- Gripping face of a weeding claw with two swinging jaws; it holds a weed's stem while the root is pulled.
- Each jaw is a 6 mm plate that ends beside the stem. This part stands out sideways from it, across the stem.
- Its seat has two 4.5 mm holes, one above the other, 10 mm apart, 5.2 mm behind the plane where the jaws meet. M4 x 12 screws come through the plate.
- Each jaw presses with 41 N; the stem pulls down with 30 N. Stems are up to 40 mm thick, often wet.
- The jaws face each other, and shut fully on thin stems.
- Soil, sap and stones; it is the first thing to wear out.
- 6 a year.

Smooth steel on a wet stem slips, so the face has horizontal V grooves, across the direction of pull. They are 1.6 mm deep at a 4 mm pitch, cut with a 90 degree cutter, which leaves narrow ribs that bite.

The opposite pad's ribs must drop into these grooves, or thin stems would lie loose between crests. I shift the pattern by 1 mm, a quarter of the pitch. The same pad, turned over for the other jaw, then meshes with its twin, and one part serves both sides. When shut, the ribs stand 0.6 mm past the meeting plane.

The block is 10 mm thick, 20 high and 22 long, sawn from flat bar. Two M4 holes, 10 mm deep, are tapped in one end; the screws use 6 mm of them. They sit 5.8 mm behind the crests, clear of the grooves.

303 stainless stands sap and soil and machines easily. The pads are tumbled, and two screws change a worn one.

CAD program (CadQuery, mm):

```python
"""Jaw pad. Its ribs' crests lie on x = 0 and the end that is screwed to the jaw's plate on z = 0."""

import cadquery as cq

PAD, PAD_SCREWS, PAD_TAP = (10, 20, 22), 10, 10  # thickness, height and length
BITE_PITCH, BITE_DEEP = 4, 1.6  # V grooves across the stem; one pad's ribs enter the other's grooves
PAD_SCREW_X = (PAD[0] + BITE_DEEP) / 2

BITES = [(k + 0.25) * BITE_PITCH for k in range(-3, 3)]  # a quarter pitch off the middle, so that a pad turned over meshes with its twin

grooves = (
    cq.Workplane("XY")
    .pushPoints([(0, y) for y in BITES])
    .polygon(4, 2 * BITE_DEEP)
    .extrude(PAD[2])
)

pad = (
    cq.Workplane("XY", origin=(-PAD[0], 0, 0))
    .box(*PAD, centered=(False, True, False))
    .cut(grooves)
    .faces("<Z")
    .workplane(origin=(-PAD_SCREW_X, 0, 0))
    .rarray(1, PAD_SCREWS, 1, 2)
    .hole(4, PAD_TAP)  # M4
)

result = pad
```
